One shaft carries everything that turns in a 1 kW servo motor. Stations run rearward from the mounting face.
- Output: 19 h6, tip at −40; key 6 x 6 x 25, starting 2 from the tip.
- Bearings, pressed on: bore 20 from 1.15 to 15.15, which locates the shaft both ways; bore 15 from 109.5 to 120.5.
- Rotor core, pressed on: bore 21.96, from 25 to 97, with a tab 4 wide and 1.3 deep. Bonded rings, bore 22.05 and 3 long, at both ends.
- Brake hub: bore 12.02, from 146.5 to 158, key 4 x 4 x 10, held endways. Seal lip for 12, from 162 to 165.
- Encoder hub: bore 8, bears on the end face at 172, M4 bolt. It is fitted last, and must not load the bearings.
- Torque 9.55 N m at the output, 4.3 from the brake; 255 N sideways at −20, 98 N endways.
- 6,000 a year.

The diameters fall both ways from a 26 collar, so each piece slides over the smaller steps to its own seat: 20.01 and 19 in front; 22, 15.01, 12 and 7.99 behind. C45 bar is turned with stock on the seats, the keyways are milled, and the seats are ground between centres.

The collar and a circlip groove hold the front bearing both ways. A second groove holds the brake hub. The 22 seat makes the core 0.04 tight, and a long groove takes its tab. The tail is 7.99, so the encoder hub slides on by hand and its bolt does the holding.

The highest shear is at the brake keyway. Taking only the 9.5 circle left beside it, 16 × 4300 / (π × 9.5³) = 26 MPa. The output keyway, with 15.5 left, sees 13 MPa at peak torque. Both are far below what C45 bears, so the bearings and hubs set the sizes.

CAD program (CadQuery, mm):

```python
"""Shaft."""

from math import radians, tan
import cadquery as cq

FRAME_Z = 10
LEAD_IN = 0.5
SPIGOT_L = 5
FRONT_BEARING = (20, 47, 14, 28.6)  # 6204: bore, outside, width, inner ring
NIP = 0.15  # the front bearing stands this far out of its seat in the motor's flange, so that the plate screwed over it grips it even when it is 0.12 under its width
STACK_Z = 25
STACK_L = 72
TAB_W = 4
TAB_DEPTH = 1.4
TAB_PLAY = 0.1
RING_T = 3
TIP_Z, SHOULDER_Z, OUTPUT_D, CENTRE_D = -40, -4.5, 19, 2.8
CENTRE_PILOT_D, CENTRE_PILOT_L = 1.25, 3  # DIN 332 form A
KEY_W = 6
KEY_L = 25
KEY_SEAT = 3.5
KEY_SETBACK = 2
COLLAR_D, CORE_SEAT_D, NECK_D, WAIST_D, HUB_SEAT_D, TAIL_D = 26, 22, 19, 14, 12, 8
BEARING_GRIP, KEY_GRIP = 0.01, 0.03  # k5 seats and a P9 keyway
TAIL_SLIP = 0.01  # the encoder hub slides on, so that no press loads the bearings
TAIL_CENTRE_D = 5
REAR_BEARING, REAR_BEARING_Z = (15, 35, 11, 21.4), 109.5  # 6202
HUB_Z, TAIL_Z, TAIL_END_Z, TAIL_THREAD, TAIL_DRILL = 146.5, 166, 172, 9, 12
HUB_KEY_W, HUB_KEY_L, HUB_KEY_SEAT = 4, 10, 2.5  # DIN 6885
HUB_CLIP, FRONT_CLIP = (11.5, 1, 1.8, 3.3, 1.7), (19, 1.2, 2.6, 4, 2)  # DIN 471 for 12 and 20: groove, thickness, back, lug, eye
CLIP_PLAY = 0.1
HUB_L = 11.5
FLANGE_END_Z = FRAME_Z + SPIGOT_L
RETAINER_Z = FLANGE_END_Z + NIP
FRONT_BEARING_Z = RETAINER_Z - FRONT_BEARING[2]
STACK_END_Z = STACK_Z + STACK_L
HUB_CLIP_Z = HUB_Z + HUB_L + CLIP_PLAY
FRONT_CLIP_Z = FRONT_BEARING_Z - FRONT_CLIP[1]


def half_section(*corners):
    """The face to revolve, from (diameter, z) corners."""
    return cq.Workplane("XZ").polyline([(d / 2, z) for d, z in corners]).close()


SHAFT_STEPS = [(OUTPUT_D - 0.005, SHOULDER_Z), (FRONT_BEARING[0] + BEARING_GRIP, RETAINER_Z), (COLLAR_D, STACK_Z - RING_T), (CORE_SEAT_D, STACK_END_Z + RING_T),
               (NECK_D, REAR_BEARING_Z), (REAR_BEARING[0] + BEARING_GRIP, REAR_BEARING_Z + REAR_BEARING[2] + LEAD_IN), (WAIST_D, HUB_Z), (HUB_SEAT_D, TAIL_Z), (TAIL_D - TAIL_SLIP, TAIL_END_Z)]
SHAFT_CHAMFER = 0.3
CLIP_GROOVES = [(FRONT_CLIP[0], FRONT_CLIP_Z - CLIP_PLAY, FRONT_BEARING_Z), (HUB_CLIP[0], HUB_CLIP_Z, HUB_CLIP_Z + HUB_CLIP[1] + CLIP_PLAY)]
TAB_GROOVE = (STACK_Z - LEAD_IN, STACK_END_Z + RING_T + LEAD_IN)


def shaft_corners(stock=lambda step: 0):
    """The shaft's outline. Each outer corner is broken as a lead-in, and a small step is a cone; stock is added to a step's diameter."""
    sizes = [0, *(d for d, _ in SHAFT_STEPS), 0]
    corners, start = [], TIP_Z
    for step, (d, end) in enumerate(SHAFT_STEPS):
        for z, way, other in ((start, 1, sizes[step]), (end, -1, sizes[step + 2])):
            rise, grown = (d - other) / 2, d + stock(step)
            if rise > 1.2 * LEAD_IN:
                corners += [(d - 2 * SHAFT_CHAMFER, z), (grown, z + way * (SHAFT_CHAMFER + stock(step) / 2))][::way]
            else:
                corners.append((grown, z + way * (rise + stock(step) / 2 if rise > 0 else 0)))
        start = end
    return corners


def centre_depth(d):
    """Of a 60 degree centre hole."""
    return d / 2 / tan(radians(30))


def key_seat(r, z):
    """The floor of a keyway on the shaft's +x side, with its x along the shaft."""
    return cq.Workplane(cq.Plane(origin=(r, 0, z), xDir=(0, 0, 1), normal=(1, 0, 0)))


shaft = (
    half_section((0, TIP_Z), *shaft_corners(), (0, TAIL_END_Z)).revolve()
    .cut(half_section((0, TIP_Z), (CENTRE_D, TIP_Z), (0, TIP_Z + centre_depth(CENTRE_D))).revolve())
    .cut(cq.Workplane(origin=(0, 0, TIP_Z)).circle(CENTRE_PILOT_D / 2).extrude(CENTRE_PILOT_L))
    .cut(key_seat(OUTPUT_D / 2 - KEY_SEAT, TIP_Z).slot2D(2 * (KEY_L + KEY_SETBACK), KEY_W - KEY_GRIP).extrude(KEY_W))
)
# Groove for the tabs of the rotor laminations
shaft = shaft.cut(
    key_seat(CORE_SEAT_D / 2 - TAB_DEPTH, sum(TAB_GROOVE) / 2)
    .slot2D(TAB_GROOVE[1] - TAB_GROOVE[0] + TAB_W + TAB_PLAY, TAB_W + TAB_PLAY)
    .extrude(KEY_W)
)
shaft = shaft.cut(key_seat(HUB_SEAT_D / 2 - HUB_KEY_SEAT, HUB_Z + HUB_L / 2).slot2D(HUB_KEY_L, HUB_KEY_W).extrude(KEY_W))
for floor, start, end in CLIP_GROOVES:
    shaft = shaft.cut(half_section((floor, start), (COLLAR_D, start), (COLLAR_D, end), (floor, end)).revolve())

tail_end = cq.Workplane(origin=(0, 0, TAIL_END_Z))
shaft = (
    shaft
    .cut(half_section((0, TAIL_END_Z), (TAIL_CENTRE_D, TAIL_END_Z), (0, TAIL_END_Z - centre_depth(TAIL_CENTRE_D))).revolve())
    .cut(tail_end.circle(2).extrude(-TAIL_THREAD))
    .cut(tail_end.circle(1.65).extrude(-TAIL_DRILL))
)

result = shaft
```
